The front castor of a 20 kg indoor robot hangs on a sprung arm, and this is the arm; 100 a year. Take the 6 mm pivot pin as datum. It crosses a fixed bracket whose cheeks stand 45 mm apart inside. A second 6 mm pin, 23 mm ahead at the same height, must ride with the arm and runs in the bracket's slots, which stop the swing at 12 degrees up and 7 down. The castor's M8 stem stands 127 mm ahead, and its flange, 30 mm across, bears upward against a face 14 mm above the pivot. Its wheel sweeps a 43 mm radius round the stem, up to 18 mm below that face. A coil spring presses down from above, 55 mm ahead, on a seat 15 mm across with an M4 screw. Allow 100 N upward at the stem.

A channel open downward gives a flat top for castor and spring, and two cheeks for the pins. It folds from one piece of 2 mm DC01 steel, laser cut and zinc plated.

Outside it is 44.2 mm wide, which leaves 0.4 mm to each bracket cheek. Inside, 40.2 mm clears the castor's flange. The cheeks are 23 mm deep round the two pins and step up to 14 mm toward the castor, which keeps them 6 mm above the swivelling wheel. At full depth the wheel would strike them.

Pin holes are 6.2 mm and the stem's hole 8.5. A 5.4 mm hole takes a pressed-in M4 nut for the spring's seat.

With the arm against its upper stop, 100 N at the stem bends it most at the second pin: 100 × 104 = 10,400 N mm. The pierced channel there has about 340 mm³, so the stress is 31 MPa, far below what mild steel yields at.

The model, in CadQuery:

```python
"""Castor arm. Long and low: the wheel's axle lies 15 degrees under the pivot, so that an edge lifts it.

The floor is z = 0 and the front is -y; the pivot pin lies along x at y = 0, z = 54.
"""

import cadquery as cq

CLINCH_HOLE = {3: 4.2, 4: 5.4}
STEEL_T = 2
CASTOR_Y = (-127, 155)
CASTOR_H = 68
ARM_PIVOT = (0, 54)
ARM_SPRING_Y = -55
FORK_HALF, PIN_D, PIN_GAP = 24.5, 6, 23  # half the bracket's outside width, the pins' diameter and their distance

INNER_HALF = FORK_HALF - STEEL_T - 0.4

top = CASTOR_H + STEEL_T
span, deep, shallow = (CASTOR_Y[0] - 17, ARM_PIVOT[0] + 8), top - ARM_PIVOT[1] + 7, 14

# the outside: the ears' side view across the full width, rounded along the bends
arm = (
    cq.Workplane("YZ")
    .polyline([
        (span[0], top),
        (span[1], top),
        (span[1], top - deep),
        (ARM_PIVOT[0] - PIN_GAP - 8, top - deep),
        (CASTOR_Y[0] + 45, top - shallow),
        (span[0], top - shallow),
    ])
    .close()
    .extrude(INNER_HALF, both=True)
    .edges("|X and (not (<Y or >Y))").fillet(10)
    .edges("|X and (<Y or >Y) and (not >Z)").fillet(5)
    .edges("|Y and >Z").fillet(2 * STEEL_T)
)

# the room between the ears, under the web
channel = (
    cq.Workplane("XY", origin=(0, sum(span) / 2, CASTOR_H - 2 * deep))
    .box(2 * (INNER_HALF - STEEL_T), span[1] - span[0] + 20, 2 * deep, centered=(True, True, False))
    .edges("|Y and >Z").fillet(STEEL_T)
)

pin_holes = (
    cq.Workplane("YZ")
    .pushPoints([(ARM_PIVOT[0] + offset, ARM_PIVOT[1]) for offset in (0, -PIN_GAP)])
    .circle((PIN_D + 0.2) / 2)
    .extrude(2 * INNER_HALF, both=True)
)
castor_hole = cq.Workplane("XY", origin=(0, CASTOR_Y[0], CASTOR_H)).circle(8.5 / 2).extrude(STEEL_T)
spring_hole = cq.Workplane("XY", origin=(0, ARM_SPRING_Y, CASTOR_H)).circle(CLINCH_HOLE[4] / 2).extrude(STEEL_T)

result = arm.cut(channel).cut(pin_holes).cut(castor_hole).cut(spring_hole)
```
